In the wrist of a prosthetic hand, this ring holds the outer ring of a crossed roller bearing (26 mm outside, 5 wide) and passes its load to a plastic cage. Heights are from the coupling's end face. The bearing lies from 4.3 to 9.3 mm and is clamped from below by a ring nut, M27 x 0.5, from 2.6 to 4.3; the cage has a bore of 28.9 mm, with a snap groove of 32.4 mm diameter from 2.55 to 3.45, and above 5.2 mm a greased steel sleeve with a bore of 28.9 mm slides up and down on the outside. The turning hub, 18.6 mm across inside the ring, widens to 25 mm at 10.4. The hand pulls away from the arm with up to 392 N and tilts the bearing with up to 11 N m; 200 are needed a year.

Everything here is round, so the housing is turned from 7075 bar. It is hard-anodised because the steel sleeve slides on it; bearing seat and thread are masked to keep their size.

The tube is 28.8 mm outside, which leaves 0.1 mm for cage and sleeve, and 1.4 mm of wall round the bearing. A flange of 32.3 mm, 0.85 thick, snaps into the cage's groove and pushes on the cage when the hand is pulled.

The bearing enters from below and lands on a lip 0.8 mm thick with a 23 mm opening, clear of the hub. Pull and tilt together press it with 392 / (pi x 26) + 11,000 / (pi x 13²) = 25.5 N/mm, which is 32 MPa of shear and about 210 MPa of bending in the lip. A relief of 27.1 mm between thread and seat gives the threading tool its run-out. The top ends at 10.1 mm, 0.3 under the wider hub.

The part in build123d (millimetres):

```python
"""Bearing housing. Carries the wrist bearing's outer ring, and guides the lock sleeve."""

from build123d import *

BEARING_OUTER = 26
BEARING_W = 5
BEARING_Z = 4.3
BEARING_SHOULDERS = (18.6, 23)
BEARING_TOP = BEARING_Z + BEARING_W
HOUSING_D, HOUSING_Z, HOUSING_TOP, HOUSING_FLANGE_D, HOUSING_GROOVE = 28.8, 2.6, 10.1, 32.3, (2.55, 3.45)
RETAINER_THREAD = 27
RETAINER_RELIEF = (4.2, 5.1)


def outline(points):
    return Face(Wire.make_polygon([Vector(*p) for p in points]))


def half_section(points):
    """The profile of a turned piece, as (radius, z)."""
    return outline([(r, 0, z) for r, z in points])


def housing_section():
    tube, flange, seat, lip, thread = HOUSING_D / 2, HOUSING_FLANGE_D / 2, BEARING_OUTER / 2, BEARING_SHOULDERS[1] / 2, RETAINER_THREAD / 2
    top, (start, end) = HOUSING_GROOVE[1], RETAINER_RELIEF
    return [(thread, HOUSING_Z), (flange, HOUSING_Z), (flange, top - 0.2), (flange - 0.2, top), (tube, top), (tube, HOUSING_TOP - 0.4), (tube - 0.4, HOUSING_TOP), (lip, HOUSING_TOP), (lip, BEARING_TOP),
            (seat, BEARING_TOP), (seat, end), (thread + 0.05, end), (thread + 0.05, start), (thread, start)]


with BuildPart() as housing:
    revolve(half_section(housing_section()), Axis.Z)

result = housing.part
```
